Sealing a small screw-capped freezer vial is this part's job. It rides on the cap and is pressed on the tube's rim at each closing. Sizes are diameters; depths run down from the underside of the cap's flange.

- Flange: 12.4 mm.
- Collar under it: 11.1 mm, to 0.4 mm depth.
- Neck: 9.8 mm, to 1.7 mm depth, with a 0.2 mm radius under the collar.
- Cap thread below the neck: 10.85 mm crest. The part is fitted over it and must stay on when the cap is removed.
- Tube rim: 11.4 to 12.4 mm, at 1.4 mm depth when closed and 1.2 mm if over-tightened.
- The closed vial enters a 13.0 mm square cell.
- Tight at 95 kPa with about 17 N of closing force.
- From -196 °C, closed while warm, to +121 °C with the cap loose; touches DMSO and samples. The cold is that of the vapour over liquid nitrogen; the vial never goes under the liquid, which could seep in and burst it on warming.
- Ten million needed yearly.

The part must stretch over a thread, spring back at each opening and stand 121 °C, so it is silicone, pressed in a mould.

It fills the full 1.7 mm between flange and thread. Closing to 1.4 mm squeezes it by 18%, and over-tightening by 29%. On the rim's 18.7 mm², 17 N gives 0.9 MPa, well above 95 kPa.

The bore is 9.7 mm, so it grips the 9.8 mm neck lightly. Fitting it over the 10.85 mm thread stretches it by 12%. An 11.0 mm rebate, 0.4 mm deep, takes the collar, whose step stops the ring from rolling out. The rebate's inner edge is rounded by 0.2 mm to match the neck.

The outside tapers from 12.6 mm at the lower edge to 12.3 mm at the upper. The lower face thus covers the whole rim, and the ring draws from a mould parted at its lower edges, with no flash across the sealing faces. The closed ring should swell to about 12.9 mm; its fit in the cell is to be tested.

The part in build123d (millimetres):

```python
"""Seal ring, as moulded; z = 0 is its lower face and z runs up, so the flange's underside is at z = 1.7."""

from build123d import *

THREAD_D = 11.1  # one size for both; the tube's is 11.1 / 10.0, the cap's runs 0.25 smaller at crest and root
RING_D = 12.6
RING_TOP_D = 12.3
RING_T = 1.7
RING_EDGE_R = 0.1
STRETCH = 0.1  # its bore and its rebate are so much smaller than neck and collar
COLLAR_D = THREAD_D  # the cap's collar, which the rebate takes
COLLAR_H = 0.4
NECK_D = 9.8  # the root of the thread
NECK_R = 0.2  # under the collar

bore_r, rebate_r, rebate_z = (NECK_D - STRETCH) / 2, (COLLAR_D - STRETCH) / 2, RING_T - COLLAR_H
with BuildPart() as ring:
    with BuildSketch(Plane.XZ) as section:
        Polygon((bore_r, 0), (RING_D / 2, 0), (RING_TOP_D / 2, RING_T), (rebate_r, RING_T),
                (rebate_r, rebate_z), (bore_r, rebate_z), align=None)
        fillet(section.vertices().group_by(Axis.Y)[-1], RING_EDGE_R)
        fillet(section.vertices().sort_by_distance((bore_r, rebate_z))[0], NECK_R)
    revolve(axis=Axis.Z)

result = ring.part
```
